This link joins a robot's upper arm to its forearm.

Datum: the bend axis (Y) at mid-width; X points along the forearm, Z up.

- It swings in a fork, 91 mm wide inside.
- Bend reducer's output: face at Y −37, 12 mm spigot, six M5 on a 27 mm circle, 4 mm dowel at radius 19. The reducer's 63 mm housing reaches in to Y −40.
- Idle bearing: outer ring 52 x 7 mm, outer face at Y 43.5.
- Roll reducer, axis along X at Z 20: ring 79 mm, back at X 84, 58 mm pilot 8 mm long, six M4 on a 71 mm circle. The forearm turns from X 98.
- Roll motor: 40 mm square, 95 mm long, face at X 47, axis at Z −24.6, put in from behind under a separate cap.
- Motor leads pass from the idle bearing to the hollow roll axis.
- Hose guide on top at X −12, Z 66: two M3 at Y ±16.
- Zeroing: a 3 mm gauge pin from the idle side at X 31.5, Z 0, and a 6 mm rod along X, 44 mm above the roll axis.
- Peaks: 56 N m bend, 44 N m roll.
- 120 a year.

The motor fills the lower half and the roll axis the upper, so the link is a shell round both. It is sand cast on its side in A356 on one core, with 5 mm walls, and milled from five sides.

It is 87 mm wide, 2 mm clear of the fork on each side. The bend output bears on a 7 mm wall, whose inside is faced for the screw heads. A 65 mm recess clears the reducer's housing, and leaves a ring only 2.5 mm thick between this wall and the shell. The peak shears that ring at 56 000 / (33.75 x 530) = 3 MPa, which is little for A356. A peak of 56 N m asks each screw to hold 56 / (6 x 0.0135) = 690 N. The screws stand in clearance holes, so friction carries this: 6 kN of clamp at a friction of 0.15 holds 900 N. The dowel helps in a crash.

The idle bearing's seat is 7.5 mm deep for a 7 mm ring. The ring finds its own depth, and the reducer alone locates the link.

The nose is faced at X 96, and the reducer's ring sits 12 mm deep in it. The back is open and faced at X −40, with four M3 threads for the cap, so the motor slides straight in. A raised pad carries the hose guide. A gauge hole and a notch in the nose serve for zeroing.

The model, in FreeCAD:

```python
"""Elbow. J3 is the bend and J4 the roll; the other J numbers are the robot's other joints."""

import math
import FreeCAD as App
import Part
from FreeCAD import Vector

ELBOW_OFFSET = 20
WALL, STOCK = 5, 2  # of the castings, which are A356 in T6, and their machining stock
DRAFT = 1.5  # degrees that the castings' flanks lean from the parting
ARM_HALF = 58
ELBOW_BACK, ELBOW_NOSE, ELBOW_HALF = -40, 96, 43.5
ELBOW_ROWS = [(ELBOW_BACK - STOCK, -54, 58, -40, 40, 4, 0), (-10, -58, 64, -42, 42, 4, 0), (40, -59, 65, -42, 42, 4, 0),
              (66, -56, 64, -42, 42, 3.8, 0), (83, -36, 64, -43, 43, 2.7, 0), (ELBOW_NOSE + STOCK, -23, 64, -43.5, 43.5, 2.1, 0)]
J3_GEAR = {"body_d": 63, "reach": 21, "out_circle": 27, "out_screws": 6, "out_screw": 5}
J4_GEAR = {"ring_d": 79, "ring_circle": 71, "ring_screws": 6, "ring_screw": 4, "cap_d": 58}
SPIGOT_D = 12
J3_DOWEL = {"d": 4, "radius": 19, "angle": 30}
J3_HUB = {"bearing": (40, 52, 7), "zero": (31.5, 0), "pin": 3}
NOTCH_D = 6
NOTCH_L = 5
J4_NOTCH = 44
J4_RING_X = 84
ELBOW_WALL = 7
ELBOW_CAP_SCREWS = [(-28, -37), (28, -37), (-28, 41), (28, 41)]
GUIDE_SPOT = (-12, 0)
GUIDE_Z = 66
GUIDE_SCREWS = [(0, -16), (0, 16)]


def spline(points, start, end):
    """A cubic through points at parameters 0, 1, 2..., with these derivatives at its ends."""
    last = len(points) - 1
    c, d = [0.0], [start]
    for i in range(1, last):
        pivot = 4 - c[-1]
        d.append(((points[i + 1] - points[i - 1]) * 3 - d[-1]) * (1 / pivot))
        c.append(1 / pivot)
    rates = [end]
    for i in range(last - 1, -1, -1):
        rates.append(d[i] - rates[-1] * c[i])
    rates = rates[::-1]
    poles = [points[0], points[0] + start * (1 / 3)]
    for i in range(1, last):
        bend = (points[i + 1] - points[i]) * 3 - rates[i] * 2 - rates[i + 1]
        poles.append(points[i] - bend * (1 / 3))
    poles += [points[-1] - end * (1 / 3), points[-1]]
    curve = Part.BSplineCurve()
    curve.buildFromPolesMultsKnots(poles, [4] + [1] * (last - 1) + [4], [float(k) for k in range(last + 1)], False, 3)
    return curve.toShape()


def section(x, y0, y1, z0, z1, n, mid, slope):
    """The outline across X at x: y0 to y1 wide at height mid, z0 to z1 high. n: 2 an ellipse, 3 full, 6 nearly square. Both halves lean in from mid by slope, the draft.
    The rows' y lies along Z and their z along -Y, so that the part is parted at Y = 0."""
    y, half, edges = (y0 + y1) / 2, (y1 - y0) / 2, []
    for high in (z1 - mid, z0 - mid):
        lean = min(slope * abs(high), 0.6 * half)
        fine = []
        for k in range(401):
            t = k * math.pi / 400
            r = abs(math.sin(t)) ** (2 / n) if 0 < k < 400 else 0
            across = math.copysign(abs(math.cos(t)) ** (2 / n), math.cos(t))
            fine.append(Vector(x, -(mid + high * r), y + (half - lean * r) * across))
        run = [0.0]
        for a, b in zip(fine, fine[1:]):
            run.append(run[-1] + (b - a).Length)
        points, i = [fine[0]], 0
        for k in range(1, 12):
            s = run[-1] * k / 12
            while run[i + 1] <= s:
                i += 1
            points.append(fine[i] + (fine[i + 1] - fine[i]) * ((s - run[i]) / (run[i + 1] - run[i])))
        points.append(fine[-1])
        size = run[-1] / 12 / math.hypot(lean, high)
        edges.append(spline(points, Vector(0, -high, -lean) * size, Vector(0, high, -lean) * size))
    return Part.Wire(edges)


def even(rows):
    """Rows at even steps, on curves that pass through the given ones and never overshoot them: a loft through uneven sections bulges."""
    steps = [math.hypot(b[0] - a[0], max(abs(v - u) for u, v in zip(a[1:5], b[1:5]))) for a, b in zip(rows, rows[1:])]
    rates = [[(v - u) / h for u, v in zip(a, b)] for a, b, h in zip(rows, rows[1:], steps)]
    slopes = [rates[0]]
    for a, b in zip(rates, rates[1:]):
        slopes.append([2 * p * q / (p + q) if p * q > 0 else 0 for p, q in zip(a, b)])
    slopes.append(rates[-1])
    out, count = [], min(max(round(sum(steps) / 15), 20), 40)
    for i in range(count):
        s, k = i * sum(steps) / (count - 1), 0
        while k < len(steps) - 1 and s > steps[k]:
            s, k = s - steps[k], k + 1
        t, h = s / steps[k], steps[k]
        out.append([(1 + 2 * t) * (1 - t) ** 2 * a + t * (1 - t) ** 2 * h * p + t * t * (3 - 2 * t) * b + t * t * (t - 1) * h * q
                    for a, b, p, q in zip(rows[k], rows[k + 1], slopes[k], slopes[k + 1])])
    return out


def inside(rows, wall, past=1.0):
    """The rows of the room within that wall, which runs past both open ends."""
    out = []
    for k, r in enumerate(rows):
        a, b = rows[max(k - 1, 0)], rows[min(k + 1, len(rows) - 1)]
        sides = [r[i] + wall * math.hypot(1, (b[i] - a[i]) / (b[0] - a[0])) * (1 if i % 2 else -1) for i in range(1, 5)]
        x = r[0] - past if k == 0 else r[0] + past if k == len(rows) - 1 else r[0]
        out.append((x, *sides, *r[5:]))
    return out


def body(rows, wall=0.0):
    """A smooth solid along X through rows (x, y0, y1, z0, z1, n, mid). With wall: the room inside."""
    rows = even(inside(rows, wall) if wall else rows)
    wires = []
    for k, r in enumerate(rows):
        a, b = rows[max(k - 1, 0)], rows[min(k + 1, len(rows) - 1)]
        steep = min(math.hypot(1, max(abs(b[1] - a[1]), abs(b[2] - a[2])) / (b[0] - a[0])), 4)
        wires.append(section(*r, math.tan(math.radians(DRAFT)) * steep))
    return Part.makeLoft(wires, True, False, False, 8)


def rounded_rectangle(x0, x1, z0, z1, r, y, inset):
    """The outline of a rounded rectangle across Y at y."""
    centres = [(x1 - r, z1 - r), (x0 + r, z1 - r), (x0 + r, z0 + r), (x1 - r, z0 + r)]

    def spot(k, degrees):
        x, z = centres[k % 4]
        a = math.radians(degrees)
        return Vector(x + (r - inset) * math.cos(a), y, z + (r - inset) * math.sin(a))

    edges = []
    for k in range(4):
        edges.append(Part.Arc(spot(k, 90 * k), spot(k, 90 * k + 45), spot(k, 90 * k + 90)).toShape())
        edges.append(Part.LineSegment(spot(k, 90 * k + 90), spot(k + 1, 90 * k + 90)).toShape())
    return Part.Wire(edges)


def turned(profile, at=App.Placement()):
    """A solid of revolution about Z through points (diameter, z)."""
    points = [Vector(d / 2, 0, z) for d, z in profile]
    solid = Part.Face(Part.makePolygon(points + points[:1])).revolve(Vector(0, 0, 0), Vector(0, 0, 1), 360)
    solid.Placement = at
    return solid


def barrel(r, half):
    """A boss across the arm, drafted from the parting to both ends."""
    end = 2 * (r - half * math.tan(math.radians(DRAFT)))
    turn = App.Rotation(Vector(1, 0, 0), 90) * App.Rotation(Vector(0, 0, 1), -90)
    return turned([(0, -half), (end, -half), (2 * r, 0), (end, half), (0, half)], App.Placement(Vector(0, 0, 0), turn))


def on(side, level, at=(0, 0)):
    """A frame on the face that looks toward side ("-Y"), at that coordinate; at: the other two coordinates."""
    k = "XYZ".index(side[1])
    origin, out = [*at[:k], level, *at[k:]], [0, 0, 0]
    out[k] = 1 if side[0] == "+" else -1
    z = Vector(*out)
    x = Vector(0, 1, 0) if k == 0 else Vector(1, 0, 0)
    return App.Placement(Vector(*origin), App.Rotation(x, z.cross(x), z, "ZXY"))


def ring(count, circle, start=0):
    return [(circle / 2 * math.cos(a), circle / 2 * math.sin(a)) for a in (math.radians(start + 360 * k / count) for k in range(count))]


def flipped(points):
    """Points (x, z) as a frame on the left flank sees them."""
    return [(x, -z) for x, z in points]


PITCH = {3: 0.5, 4: 0.7}
CLEARANCE = {5: 5.5}
TAP_DRILL = {3: 2.5, 4: 3.3}
POINT = math.tan(math.radians(20)) / 2  # of a 140 degree drill, for each mm of diameter
CENTRE = [(0, 0)]
LEAD = 0.5
BOND = 0.02


def facing(at):
    tool = Part.makeBox(800, 800, 20, Vector(-400, -400, 0))
    tool.Placement = at
    return tool


def seat(at, d, depth, above=0, fit=False):
    """above: how far the metal rises over the frame"""
    mouth = [(d, -LEAD), (d + 2 * LEAD, 0), (0, 0)] if fit else [(d, above), (0, above)]
    return turned([(0, -depth), (d, -depth), *mouth], at)


def drilled(at, points, d, depth, core, deep):
    """Holes of diameter d to depth, with the drill's core going deep."""
    step = [(core, -depth), (d, -depth)] if core != d else []
    profile = [(0, -deep - POINT * core), (core, -deep), *step, (d, 0), (0, 0)]
    return [turned(profile, at * App.Placement(Vector(x, y, 0), App.Rotation())) for x, y in points]


def holes(at, points, d, depth):
    return drilled(at, points, d, depth, d, depth)


def tapped(at, points, d, depth):
    return drilled(at, points, d, depth, TAP_DRILL[d], depth + 2 * PITCH[d])


def reamed(at, points, d, depth, beyond=0.6):
    """beyond: how much deeper the drill goes"""
    return drilled(at, points, d, depth, round(d - 0.2, 1), depth + beyond)


def cross_rod(d, y0, y1):
    return Part.makeCylinder(d / 2, y1 - y0, Vector(0, y0, 0), Vector(0, 1, 0))


def long_rod(d, x0, x1, at=(0, 0)):
    return Part.makeCylinder(d / 2, x1 - x0, Vector(x0, *at), Vector(1, 0, 0))


def elbow_skin():
    levels = [(23, 0.6), (0, 0), (-23, 0.6)]
    guide = Part.makeLoft([rounded_rectangle(GUIDE_SPOT[0] - 9, GUIDE_SPOT[0] + 9, 54, GUIDE_Z + STOCK, 3, y, inset) for y, inset in levels], True, True)
    skin = body(ELBOW_ROWS).fuse([barrel(37, ELBOW_HALF), guide]).removeSplitter()

    def round_boss(p):
        return 30 < math.hypot(p.X, p.Z) < 38 and 35 < abs(p.Y) < ELBOW_HALF - 0.1

    def round_guide(p):
        return abs(p.X - GUIDE_SPOT[0]) < 9.5 and abs(p.Y) < 23.5 and 60 < p.Z < 64.6

    # where the bosses meet the body
    joints = [e for e in skin.Edges if all(round_boss(v) for v in e.Vertexes) or all(round_guide(v) for v in e.Vertexes)]
    return skin.makeFillet(2, joints)


J4_SEAT = on("+X", J4_RING_X, (0, ELBOW_OFFSET)) * App.Placement(Vector(0, 0, 0), App.Rotation(Vector(0, 0, 1), 90))
J3_LAND = on("-Y", J3_GEAR["reach"] - ARM_HALF)
ELBOW_INSIDE = J3_GEAR["reach"] - ARM_HALF + ELBOW_WALL
GUIDE_SEAT = on("+Z", GUIDE_Z, GUIDE_SPOT)
PRINT = 20


def elbow_room():
    room = body(ELBOW_ROWS, WALL)
    room = room.cut([
        Part.makeBox(200 - (J4_RING_X - 8), 198, 198, Vector(J4_RING_X - 8, -99, -99)),
        cross_rod(70, -60, ELBOW_INSIDE + STOCK),
        cross_rod(62, 33, 60),
        *(long_rod(12, ELBOW_BACK - 9, ELBOW_BACK + 12, (y * 1.05, z * 1.05)) for y, z in ELBOW_CAP_SCREWS)])
    bore = (J3_HUB["bearing"][1] - 4.5) / 2
    long = ELBOW_HALF + PRINT - 32
    return room.fuse([
        long_rod(J4_GEAR["cap_d"] - 4, 70, J4_RING_X + 3, (0, ELBOW_OFFSET)),
        Part.makeCone(bore, bore - long * 0.03, long, Vector(0, 32, 0), Vector(0, 1, 0)),
        long_rod(J4_GEAR["ring_d"] - 5, J4_RING_X + STOCK, ELBOW_NOSE + STOCK + PRINT, (0, ELBOW_OFFSET))]).removeSplitter()


elbow = elbow_skin().cut(elbow_room())

# faces first, then seats and pockets, then holes
elbow = elbow.cut([facing(on("+X", ELBOW_NOSE)), facing(on("-X", ELBOW_BACK)), facing(GUIDE_SEAT)])

# The outer ring slides in with retaining compound. The seat is 0.5 deeper than the ring, which finds its own depth, so the reducer alone locates the link.
_, outside, width = J3_HUB["bearing"]
elbow = elbow.cut([
    seat(J3_LAND, J3_GEAR["body_d"] + 2, 0, 11),
    seat(on("+Y", ELBOW_HALF), outside + BOND, width + 0.5, fit=True),
    seat(on("+Y", ELBOW_INSIDE), 44, 0, STOCK + 1),
    seat(on("+X", ELBOW_NOSE, (0, ELBOW_OFFSET + J4_NOTCH)), NOTCH_D, NOTCH_L),
    seat(J4_SEAT, J4_GEAR["ring_d"] + 0.6, 0, ELBOW_NOSE - J4_RING_X),
    seat(J4_SEAT, J4_GEAR["cap_d"], 9, fit=True)])

elbow = elbow.cut([
    *reamed(J3_LAND, CENTRE, SPIGOT_D, ELBOW_WALL + 1),
    *holes(J3_LAND, ring(J3_GEAR["out_screws"], J3_GEAR["out_circle"]), CLEARANCE[J3_GEAR["out_screw"]], ELBOW_WALL + 1),
    *reamed(J3_LAND, flipped(ring(1, 2 * J3_DOWEL["radius"], J3_DOWEL["angle"])), J3_DOWEL["d"], ELBOW_WALL + 1),
    *reamed(on("+Y", ELBOW_HALF), [J3_HUB["zero"]], J3_HUB["pin"], 4),
    *tapped(J4_SEAT, ring(J4_GEAR["ring_screws"], J4_GEAR["ring_circle"], 180 / J4_GEAR["ring_screws"]), J4_GEAR["ring_screw"], 10),
    *tapped(on("-X", ELBOW_BACK), flipped(ELBOW_CAP_SCREWS), 3, 8),
    *tapped(GUIDE_SEAT, GUIDE_SCREWS, 3, 7)])

result = elbow.removeSplitter()
Part.show(result)
```
